The earth contact of a plug-in box needs a solid path to the steel case and to a 16 mm² earth lead. Datum: the middle of the contact's root, which lies 6 below the inner face of the case's back.

- Two contact leaves, 3 apart, are riveted on with 3 mm rivets 9.4 apart; roots 14 high and 18 long.
- The case's back, 1.2 thick, has an opening for the contact, 14 wide and 26 long, centred over the datum. The root may stand up into it, but not out of it.
- M5 studs stand on the case's back at 45 and 67 along the box, both 12.5 to the side. The lead's lug, 12 wide, goes on the second.
- A plastic strut crosses 25 along. Its slot is 11 wide and opens to 23.8 below the back's inner face.
- Other parts begin 26 to the side.
- Plugging pushes and pulls with about 20 N.
- No current in service; fault current must pass without harm to the joint.
- Quantity: 4,000 a year.

Fault current sets the section, so the bar is copper, 3 thick to suit the gap between the leaves. Tin plating keeps the bolted faces sound against zinc. At this volume a laser blank with one fold is cheaper than a press tool.

The upright part carries the leaves on two 3.2 holes. It then runs on as a neck 11 high, 33 mm², about twice the section of the lead. The neck passes through the strut's slot with 2.8 free below it.

Past the strut, a foot 42 long folds over at a right angle and lies flat on the case's back. Two 5.5 holes take the studs, so one pair of nuts makes the mechanical fixing, the bond to the case and the lead's connection. The lug's palm stays clear of the fold.

The model, in build123d:

```python
"""Earth bar."""

from build123d import *

SHEET = 1.2
M5_HOLE = 5.5
PITCH = 26
EARTH_X = 2 * PITCH
EARTH_Y = 80
BLADE_T = 3
ROOT = 14
ROOT_H = -7.2
CONTACT_HOLE = 3.2
CONTACT_RIVET_Y = 4.7
EARTH_STUDS = [(64.5, 125), (64.5, 147)]
CUT = Mode.SUBTRACT


def across(y):
    """Upright plane at y, with x and z as its axes; its normal points to the front."""
    return Plane.XZ.offset(-y)


def pair(x, y=0):
    return Locations((-x, y), (x, y))


def bent(points, t, radius):
    """Section of a bent strip from its middle line and inside radius."""
    with BuildSketch() as section:
        with BuildLine():
            FilletPolyline(*points, radius=radius + t / 2)
        trace(line_width=t)
    return section.sketch


t, foot, low = BLADE_T, -ROOT_H - SHEET - BLADE_T / 2, -15
studs = [(x - EARTH_X, y - EARTH_Y) for x, y in EARTH_STUDS]
y0, y1 = studs[0][1] - 10, studs[1][1] + 10
with BuildPart() as bar:
    with BuildSketch(Plane.YZ):
        Polygon((-10, low), (y0, low), (y0, -4), (10, -4), (10, ROOT / 2), (-10, ROOT / 2), align=None)
        with pair(CONTACT_RIVET_Y):
            Circle(CONTACT_HOLE / 2, mode=CUT)
    extrude(amount=t / 2, both=True)
    with BuildSketch(across(y1)):
        add(bent([(0, low), (0, foot), (studs[0][0] + 9, foot)], t, t))
    extrude(amount=y1 - y0)
    fillet(bar.edges().filter_by(lambda e: abs(e.length - t) < 1e-4), 1.5)
    with Locations(*studs):
        Hole(M5_HOLE / 2)

result = bar.part
```
